Where a blower shaft leaves an oven, two spring-loaded PTFE discs seal it, with nitrogen fed between them. This part houses them. Datum: shaft axis and the face of the flange it is bolted to, mm.

- Shaft 30, turning at up to 2850 rpm; it must not touch.
- Discs 50 across, one on the flange, one on the housing's end wall. With them fitted, the spring between is 20 long and pushes with about 18 N; each disc with its steel ring takes 3.
- Six gas holes of 5.5 in the flange, on a 58 circle, must open into the housing.
- O-ring 70 x 2.5 on the flange; four M5 threads on an 88 circle at 45°.
- Gas inlet from below: G1/4, 11 deep, on a flat sealing ring of 17.
- A disc turns on the shaft: its hub, 46 across, begins 33 from the flange, and the disc itself, 116 across, begins at 42. Pillars stand outside a 160 circle.
- About 100 °C. 120 a year.

The parts inside set the length: 20 mm of spring and two discs of 3 mm make a 26 mm deep bore. A 4 mm end wall brings the housing to 30 mm, 3 mm short of the turning disc's hub. The M5 screws' heads, 5 mm high on 1.2 mm lock washers, stand outside the hub and end 5.8 mm short of the disc.

The bore is 64 mm, because the flange's gas holes reach out to 63.5 mm. The end wall has a 34 mm hole, 2 mm clear of the shaft all round. The O-ring groove, 69 to 76 mm across and 1.95 mm deep, squeezes the cord by 22% and fits between bore and screws.

An outside diameter of 100 mm gives the G1/4 inlet about 16 mm of wall. A flat cut 2 mm deep seats its sealing ring.

It is turned from stainless 304, which stays clean in warm nitrogen and gives the PTFE a hard face. Groove, screw holes and gas port are milled afterwards.

The model, in OpenSCAD:

```openscad
// Seal cover.

$fn = 192;

G14 = 13.157;
CLEAR_M5 = 5.5;
GROOVE_DEPTH = 1.95;  // for O-ring cord of 2.5
PORT_FLAT = 2;        // the flat round a side port
SHAFT_D = 30;
SEAL_LENGTH = 30;
SEAL_BOLTS = 88;
COVER_D = 100;
COVER_BORE = 64;
COVER_GROOVE = [69, 76];
CHAMFER = 0.5;
eps = 0.01;

module bolt_circle(circle, start = 45)
    for (k = [0 : 3])
        rotate([0, 0, start + 90 * k])
            translate([circle / 2, 0, 0])
                children();

// The side port's place on its flat, looking outwards
module seal_inlet()
    translate([0, -COVER_D / 2 + PORT_FLAT, SEAL_LENGTH / 2])
        rotate([90, 0, 0])
            children();

module ring(outside, inside)
    difference() {
        circle(d = outside);
        circle(d = inside);
    }

// Disc with both outer edges chamfered
module blank() {
    r = COVER_D / 2;
    rotate_extrude()
        polygon([
            [0, 0],
            [r - CHAMFER, 0],
            [r, CHAMFER],
            [r, SEAL_LENGTH - CHAMFER],
            [r - CHAMFER, SEAL_LENGTH],
            [0, SEAL_LENGTH]
        ]);
}

module cover()
    difference() {
        blank();

        // Shaft hole
        translate([0, 0, -eps])
            cylinder(d = SHAFT_D + 4, h = SEAL_LENGTH + 2 * eps);

        // Seal bore
        translate([0, 0, -eps])
            cylinder(d = COVER_BORE, h = SEAL_LENGTH - 4 + eps);

        // O-ring groove
        translate([0, 0, -eps])
            linear_extrude(GROOVE_DEPTH + eps)
                ring(COVER_GROOVE[1], COVER_GROOVE[0]);

        // Screw holes
        bolt_circle(SEAL_BOLTS)
            translate([0, 0, -eps])
                cylinder(d = CLEAR_M5, h = SEAL_LENGTH + 2 * eps);

        // Flat and side port
        seal_inlet() {
            translate([-20, -20, 0])
                cube([40, 40, 5]);
            cylinder(d = G14, h = 2 * 18, center = true);  // G1/4
        }
    }

cover();
```
